This is the turning shell of a direct-drive gimbal motor. Heights are in mm along the shaft, from a datum 41 mm behind the housing's face.

- Magnet ring, with its own steel back: 38 outside, from 45 to 59, bonded in.
- Stator inside it: 34 across, windings up to 60.2.
- Shaft: 8 mm, with a flat 3.5 from its axis between 66 and 70. A spacer ends at 63; a nut bears at 70.
- Encoder magnet: ring 24 x 16 x 1.5, turning with the shell, from 65. Its sensor board starts at 67.5, on a fixed collar with a 15 mm bore.
- Fixed guard bars leave 41.4 mm across.
- Motor leads leave between the housing's face at 41 and the shell.
- Torque: 0.2 N m, 0.45 at peak.
- 900 a year.

The magnet ring brings its own steel, so the shell needn't carry flux and can be 6061. Everything that matters is concentric, which makes it a turned part, done in two chuckings.

A 38.04 mm bore takes the ring against a shoulder, with a wall of about 1 mm, 0.68 at the groove round it, and 40 mm outside. That leaves 0.7 mm to the guard bars. The rim stops at 43.5, so the leads have a 2.5 mm gap. The 2 mm roof starts at 63, which is 2.8 mm above the windings.

The hub fills 63 to 70 between spacer and nut. At its foot a 15.95 mm pilot centres the encoder magnet. Above that it narrows to 14 mm and turns inside the fixed collar with 0.5 mm all round. An M2.5 grub screw at 67.8 meets the shaft's flat, just above the magnet, and keeps the shell from slipping.

The model, in OpenSCAD:

```openscad
// Rotor can.

$fn = 96;

SEAM_W = 1.1;
SEAM_DEEP = 0.3;
SPACER_T = 2.5;
DRIVE_TOP = 60.5;
COIL_Z = 46;
COIL_H = 12;
CAN_D = 40;
CAN_BORE = 38;
CAN_LOW = 43.5;
CAN_SEAM = 53;
CAN_TOP = 65;
CAN_HUB = 70;
MAGNET_BORE = 16;
ENCODER_T = 1.5;
AXLE_D = 8;

// Revolves (radius, z) points about z.
module spin(profile) {
    rotate_extrude() polygon(profile);
}

CAN_PROFILE = [
    [CAN_BORE / 2 + 0.02, CAN_LOW],
    [CAN_D / 2, CAN_LOW],
    [CAN_D / 2, CAN_SEAM],
    [CAN_D / 2 - SEAM_DEEP, CAN_SEAM],
    [CAN_D / 2 - SEAM_DEEP, CAN_SEAM + SEAM_W],
    [CAN_D / 2, CAN_SEAM + SEAM_W],
    [CAN_D / 2, CAN_TOP - 0.8],
    [CAN_D / 2 - 0.8, CAN_TOP],
    [MAGNET_BORE / 2 - 0.025, CAN_TOP],
    [MAGNET_BORE / 2 - 0.025, CAN_TOP + ENCODER_T],
    [7, CAN_TOP + ENCODER_T],
    [7, CAN_HUB],
    [AXLE_D / 2 + 0.01, CAN_HUB],
    [AXLE_D / 2 + 0.01, DRIVE_TOP + SPACER_T],
    [CAN_BORE / 2 - 0.5, DRIVE_TOP + SPACER_T],
    [CAN_BORE / 2 - 0.5, COIL_Z + COIL_H + 1],
    [CAN_BORE / 2 + 0.02, COIL_Z + COIL_H + 1]
];
CAN_GRUB = CAN_TOP + ENCODER_T + 1.3;  // clear of the encoder magnet

module can() {
    difference() {
        spin(CAN_PROFILE);
        translate([-7.5, 0, CAN_GRUB])
            rotate([0, 90, 0])
                cylinder(d = 2.5, h = 7.5);
    }
}

can();
```
